Two sprung plungers hold the rotor of a hand-operated 1,100 V solar switch, and this flame-resistant layer of the switch's stack houses them between the drive box and the first contact deck, whose faces are 10 mm apart. Taken from the drive box's rim (50 x 46 mm, 4 mm corners) and the switch axis, two 6 mm round ties pass 29.5 mm to either side, and the rotor's 21 mm journal reaches up to 1.9 mm. Along the line through the ties slide the plungers, each 14 mm wide, 7.6 mm high and 12.5 mm long, with noses 8 to 9.5 mm from the axis; behind each, a 5 mm coil spring needs a seat 22.8 mm out that bears 22 to 36 N, and 100,000 boxes are needed a year.

This layer has to guide two plungers, back up their springs and carry the rotor's journal. A tray open at the top does all three and leaves the mould without slides. Glass-filled PA6 keeps the guides stiff, and the V0 grade suits a place beside switching arcs.

The 2 mm floor has a 21.3 mm bore for the journal. On it stand two pairs of 2 mm ribs, 14.3 mm apart at the foot, which gives a plunger 0.3 mm of play. They run into the end walls, so they are held along two edges when the cam pushes a plunger sideways. The next deck closes the channels at 8 mm, against 7.6 mm of plunger.

The end walls are 2.2 mm thick, so their inner faces lie 25 - 2.2 = 22.8 mm out and serve as the spring seats. A lifted plunger ends at 22 mm and still has 0.8 mm behind it.

The ears are cored right up to the wall, which avoids thick lumps of plastic. Their round ends locate the box on the ties.

The part in CadQuery (millimetres):

```python
"""Index box."""

from math import radians, tan
import cadquery as cq

DRAFT = 0.5
ROOT_R = 0.6  # inside corners of mouldings
BOX, BOX_WALL, BOX_FLOOR, PLAY = (50, 46, 4), 2.2, 2, 0.3
INDEX_BOX_H = 10
TIES = [(-29.5, 0), (29.5, 0)]
TIE_D = 6
TIE_EAR_D = 11
CAM_JOURNAL_D = 21
PLUNGER = (14, 7.6, 12.5)


def lean(height, angle=DRAFT):
    """How far a drafted wall leans over its height."""
    return height * tan(radians(angle))


def grown(rounded, by):
    """Width, height and corner radius of a rounded rectangle, larger all round."""
    return rounded[0] + 2 * by, rounded[1] + 2 * by, max(rounded[2] + by, 0.5)


# A tray of the stack, with an ear at each side for the ties
wall_x, wall_y, box_r = BOX[0] / 2, BOX[1] / 2, BOX[2]
tie_x = TIES[1][0]
ear_r = TIE_EAR_D / 2
corner_r = 2 * ROOT_R
box = (
    cq.Workplane("XY")
    .moveTo(wall_x - box_r, -wall_y)
    .radiusArc((wall_x, box_r - wall_y), -box_r)
    .lineTo(wall_x, -ear_r - corner_r)
    .radiusArc((wall_x + corner_r, -ear_r), corner_r)
    .lineTo(tie_x, -ear_r)
    .threePointArc((tie_x + ear_r, 0), (tie_x, ear_r))
    .lineTo(wall_x + corner_r, ear_r)
    .radiusArc((wall_x, ear_r + corner_r), corner_r)
    .lineTo(wall_x, wall_y - box_r)
    .radiusArc((wall_x - box_r, wall_y), -box_r)
    .lineTo(box_r - wall_x, wall_y)
    .radiusArc((-wall_x, wall_y - box_r), -box_r)
    .lineTo(-wall_x, ear_r + corner_r)
    .radiusArc((-wall_x - corner_r, ear_r), corner_r)
    .lineTo(-tie_x, ear_r)
    .threePointArc((-tie_x - ear_r, 0), (-tie_x, -ear_r))
    .lineTo(-wall_x - corner_r, -ear_r)
    .radiusArc((-wall_x, -ear_r - corner_r), corner_r)
    .lineTo(-wall_x, box_r - wall_y)
    .radiusArc((box_r - wall_x, -wall_y), -box_r)
    .close()
    .extrude(INDEX_BOX_H, taper=DRAFT)
)

pocket_w, pocket_h, pocket_r = grown(BOX, -BOX_WALL)
pocket = (
    cq.Workplane("XY", origin=(0, 0, INDEX_BOX_H))
    .placeSketch(cq.Sketch().rect(pocket_w, pocket_h).vertices().fillet(pocket_r).reset())
    .extrude(BOX_FLOOR - INDEX_BOX_H, taper=DRAFT)
    .faces("<Z")
    .edges()
    .fillet(ROOT_R)
)
box = box.cut(pocket)

# The ears are cored out up to the wall; the ties bear on their round ends
core_r = (TIE_D + 0.1) / 2 + lean(INDEX_BOX_H)
core = (
    cq.Workplane("XY", origin=(0, 0, INDEX_BOX_H))
    .moveTo(wall_x + corner_r, -core_r)
    .lineTo(tie_x, -core_r)
    .threePointArc((tie_x + core_r, 0), (tie_x, core_r))
    .lineTo(wall_x + corner_r, core_r)
    .radiusArc((wall_x, core_r - corner_r), -corner_r)
    .lineTo(wall_x, corner_r - core_r)
    .radiusArc((wall_x + corner_r, -core_r), -corner_r)
    .close()
    .extrude(-INDEX_BOX_H, taper=DRAFT)
)
box = box.cut(core).cut(core.mirror("YZ"))

bore = cq.Workplane("XY").circle((CAM_JOURNAL_D + PLAY) / 2).extrude(INDEX_BOX_H)
box = box.cut(bore)

# Guides of the two plungers
guides = (
    cq.Workplane("XY", origin=(0, 0, BOX_FLOOR))
    .rarray(BOX[0] / 2 + CAM_JOURNAL_D / 2 - 2, PLUNGER[0] + PLAY + BOX_FLOOR, 2, 2)
    .rect((BOX[0] - CAM_JOURNAL_D) / 2, BOX_FLOOR)
    .extrude(INDEX_BOX_H - BOX_FLOOR, taper=DRAFT)
)

result = box.union(guides)
```
